In a robot's wrist joint, disc springs press a small slip clutch together with up to 138 N, and this part passes that force on to a ball bearing. Everything turns on a Ø17 shaft. Above the motor's end plate, the bearing's inner ring ends at 0.2 mm and is Ø19.9 at its shoulder. A fixed retainer with a Ø22 hole covers the outer ring up to 1.7 mm. The clutch's lowest washer, Ø26, must lie level at 2.5 mm. The parts turn at up to 3,030 rpm in a dry, closed housing. Yearly need: 12,000.

The spacer must touch only the bearing's inner ring and lift the washer clear of the fixed retainer. Its height of 2.3 mm fills the space from 0.2 to 2.5 mm and leaves 0.8 mm between washer and retainer.

The outside is Ø19.5, just within the inner ring's shoulder and 1.25 mm a side clear of the retainer's hole. The bore is Ø17.1, so it slides over the shaft by hand. Even beside the bore's chamfer, 138 N on about 53 mm² is only 2.6 MPa. Strength therefore doesn't matter, and I choose free-cutting steel, turned and parted off from bar. What does matter is that both faces are parallel, since a tilted washer would load the clutch unevenly; the upper face is held to 0.02 mm. A 0.3 mm chamfer at the lower end of the bore helps it onto the shaft.

The model, in CadQuery:

```python
"""Wrist brake hub."""

import cadquery as cq

BEARING_TOP = 0.2
HUB_TOP = 2.5


def hub(r, seat):
    """The brake's springs press it on the locating bearing's inner ring."""
    return (
        cq.Workplane("XY", origin=(0, 0, BEARING_TOP))
        .circle(seat)
        .circle(r + 0.05)
        .extrude(HUB_TOP - BEARING_TOP)
        .faces("<Z")
        .edges(cq.selectors.RadiusNthSelector(0))
        .chamfer(0.3)
    )


result = hub(r=8.5, seat=9.75)
```
